- Job: carry one end of a gantry's bridge along a covered ball-screw module.
- Datum: middle of the bridge, rail centre line, module base.
- Below: two guide blocks 32 wide and 42.1 long, tops at z = 22, M3 threads on 25 × 20.
- Screw axis z = 38. Nut body 24 × 32, flange 40 wide, flatted to 30 high and 10 thick, four M4 on a 32 circle; it faces the drive end.
- The module's walls reach z = 40, 60 wide outside and 42 between them. A fixed cover, 52 wide, hangs from z = 57.5 to 50 at its skirts, with its underside at 54.5.
- Above: bridge plate at z = 60, M4 at x ±32.5, y ±20. Two 4 mm dowels at x -32.5, y ±7 place it on the left carriage; the right carriage has none, and finds its own place under wide screw holes.
- Far buffer: its face is 34 from the datum at the end of travel, and 19 must stay free for braking. It stands on a 28 mm cup.
- Near buffer, at the drive end: its face is 100.3 from the datum at that end of travel, and 19 must stay free there too.
- A switch flag: two M3, y ±6, z 46, on the right side.
- If the other side jams, each block takes 2.4 kN sideways.
- 120 a year.

The cover is fixed, so the carriage has to reach round it. A core runs inside; 6 mm arms pass 1 mm under the skirts, and 7 mm wings rise 3 mm outside them to the bridge plate.

Sideways load on the blocks falls as they move apart, but length costs travel. The blocks stand 43 mm apart, almost touching. The second one and the long nut sit in a nose that reaches 68 mm toward the drive end, with no wings, entirely under the cover. With the nut's flange that makes 78 mm, which leaves 22 mm to the near buffer. The two guide screws below the nut are sunk to z = 26.5, so the nut passes over their heads.

At the other end the core stops at 15 mm, which leaves the 19 mm for braking. The wings run on to 30 mm, and the cup enters between them.

Lips 2 mm deep align the blocks. The nut's bore has 0.5 mm of play, so the nut settles on the screw before its flange is tightened. Both wings are reamed for dowels, though only the left wing of the left carriage takes them. It is all milled from 6061 bar.

CAD program (CadQuery, mm):

```python
"""Side carriage."""

import math
import cadquery as cq

PITCH = {2.5: 0.45, 3: 0.5, 4: 0.7, 5: 0.8, 6: 1, 8: 1.25, 16: 1.5}
CLEAR = {2.5: 2.9, 3: 3.4, 4: 4.5, 5: 5.5, 6: 6.6}
RUN_OUT = 2  # pitches drilled beyond a blind thread
LEAD_IN = 0.4


def pairs(x, ys):
    return [(side * x, y) for y in ys for side in (-1, 1)]


def polar(radius, degrees):
    return radius * math.cos(math.radians(degrees)), radius * math.sin(math.radians(degrees))


def both_sides(half):
    return half + [(-x, z) for x, z in reversed(half)]


SIDE_L = 573
BRIDGE_Y = 520
Y_RANGE = (-355, 0)
Y_SPARE = 19
AXIS_Z = 38
FAR_BOSS = 5
RAIL_Z = 6
GUIDE_W = 32
GUIDE_H = 16
GUIDE_HOLES = 25
GUIDE_PITCH, GUIDE_CENTRES = 20, (-42.5, 0.5)
GUIDE_TOP = RAIL_Z + GUIDE_H
SCREW_D = 12
NUT_D = 24
SIDE_NUT_L = 32
NUT_PCD = 32
NUT_HOLES = [polar(NUT_PCD / 2, a) for a in (30, 150, 210, 330)]
NUT_FLOAT = 0.5  # the nut finds the screw's axis before its flange is tightened
BUFFER_L = 7
BUFFER_SEAT = 2
CUP_L = 9
FAR_BUFFER = FAR_BOSS + CUP_L - BUFFER_SEAT + BUFFER_L  # the buffer's face, from the module's end
CARRIAGE_L, CARRIAGE_W, CARRIAGE_TOP, CARRIAGE_TOP_W, CARRIAGE_LIP = 60, 40, 53.5, 38, 2
WING_W, WING_T, WING_TOP, ARM_Z = 72, 7, 60, (43, 49)
WING_X, WING_SCREW_Y, WING_DOWEL_Y = (WING_W - WING_T) / 2, 20, 7
RECESS_W = 44
SIDE_NUT_Y = -68  # a nose under the cover takes the long nut and the second block
SIDE_REAR = SIDE_L - FAR_BUFFER - Y_SPARE - BRIDGE_Y - Y_RANGE[1]  # the far buffer and its cup enter between the wings
PASSAGE_D = SCREW_D + 2
NOSE_SCREW_Z = GUIDE_TOP + 4.5  # the two guide screws in the nose are sunk below the nut
GUIDE_SEAT_W = GUIDE_W + 0.1
DOWEL_D = 4
DOWEL_IN = 6
PIN_FIT = 0.02
FLAG_SCREW = (6, 46)
CARRIAGE_SECTION = both_sides([(GUIDE_SEAT_W / 2, GUIDE_TOP), (GUIDE_SEAT_W / 2, GUIDE_TOP - CARRIAGE_LIP), (CARRIAGE_W / 2, GUIDE_TOP - CARRIAGE_LIP),
                               (CARRIAGE_W / 2, ARM_Z[0]), (WING_W / 2, ARM_Z[0]), (WING_W / 2, WING_TOP), (WING_W / 2 - WING_T, WING_TOP),
                               (WING_W / 2 - WING_T, ARM_Z[1]), (CARRIAGE_TOP_W / 2, ARM_Z[1]), (CARRIAGE_TOP_W / 2, CARRIAGE_TOP)])
GUIDE_ROWS = [y + side * GUIDE_PITCH / 2 for y in GUIDE_CENTRES for side in (-1, 1)]


def half_section(points):
    """A closed (radius, z) outline revolved about z."""
    return cq.Workplane("XZ").polyline(points).close().revolve(360, (0, 0), (0, 1)).val()


def tapped(d, depth):
    """A blind thread and its core hole, from the origin down."""
    r = d / 2
    core, deep = r - PITCH[d] / 2, depth + RUN_OUT * PITCH[d]
    return half_section([(0, 0), (r, 0), (r, -depth), (core, -depth), (core, -deep), (0, -deep - 0.6 * core)])


def reamed(d, depth, sink):
    """A blind dowel hole with a 90 degree lead-in, from the origin down."""
    r = d / 2
    return half_section([(0, 0), (sink / 2, 0), (r, r - sink / 2), (r, -depth), (0, -depth - 0.6 * r)])


nut_face = cq.Workplane("XZ", origin=(0, SIDE_NUT_Y, AXIS_Z))
carriage_top = cq.Workplane("XY", origin=(0, 0, CARRIAGE_TOP))
wing_top = cq.Workplane("XY", origin=(0, 0, WING_TOP))
wing_side = cq.Workplane("YZ", origin=(WING_W / 2, 0, 0))

nut_bore = NUT_D + NUT_FLOAT
nut_screw = tapped(4, 7.5)
wing_screw = tapped(4, 9.5)
wing_dowel = reamed(DOWEL_D - PIN_FIT, DOWEL_IN + 0.5, DOWEL_D + 0.6)
flag_screw = tapped(3, 6.2)

beside_nose = cq.Workplane("XY").box(WING_W, CARRIAGE_L, WING_TOP, centered=(True, False, False))
recess = cq.Workplane("XY").box(RECESS_W, CARRIAGE_L, WING_TOP, centered=(True, False, False))

carriage = (
    cq.Workplane("XZ", origin=(0, CARRIAGE_L / 2, 0))
    .polyline(CARRIAGE_SECTION)
    .close()
    .extrude(CARRIAGE_L / 2 - SIDE_NUT_Y)
)
for side in (-1, 1):
    carriage = carriage.cut(beside_nose.translate((side * (CARRIAGE_W + WING_W) / 2, -1.5 * CARRIAGE_L, 0)))
carriage = carriage.cut(recess.translate((0, SIDE_REAR, 0)))

# The nut's bore, the screw's passage behind it, and the flange's tapped holes.
carriage = (
    carriage.copyWorkplane(nut_face)
    .pushPoints([(0, 0)])
    .cskHole(nut_bore, nut_bore + 2 * LEAD_IN, 90, depth=SIDE_NUT_L + 0.5)
    .copyWorkplane(nut_face)
    .pushPoints([(0, 0)])
    .hole(PASSAGE_D, SIDE_REAR - SIDE_NUT_Y)
    .copyWorkplane(nut_face)
    .pushPoints(NUT_HOLES)
    .cutEach(lambda loc: nut_screw.moved(loc), True)
)

# The guides' screws.
carriage = (
    carriage.copyWorkplane(carriage_top)
    .pushPoints(pairs(GUIDE_HOLES / 2, GUIDE_ROWS[:1]))
    .cboreHole(CLEAR[3], 6, CARRIAGE_TOP - NOSE_SCREW_Z, depth=CARRIAGE_TOP - GUIDE_TOP)
    .copyWorkplane(carriage_top)
    .pushPoints(pairs(GUIDE_HOLES / 2, GUIDE_ROWS[1:]))
    .cboreHole(CLEAR[3], 6, 5, depth=CARRIAGE_TOP - GUIDE_TOP)
)

# The wings' screws and dowels, and the flag's screws.
carriage = (
    carriage.copyWorkplane(wing_top)
    .pushPoints(pairs(WING_X, (-WING_SCREW_Y, WING_SCREW_Y)))
    .cutEach(lambda loc: wing_screw.moved(loc), True)
    .copyWorkplane(wing_top)
    .pushPoints(pairs(WING_X, (-WING_DOWEL_Y, WING_DOWEL_Y)))
    .cutEach(lambda loc: wing_dowel.moved(loc), True)
    .copyWorkplane(wing_side)
    .pushPoints(pairs(FLAG_SCREW[0], [FLAG_SCREW[1]]))
    .cutEach(lambda loc: flag_screw.moved(loc), True)
)

result = carriage
```
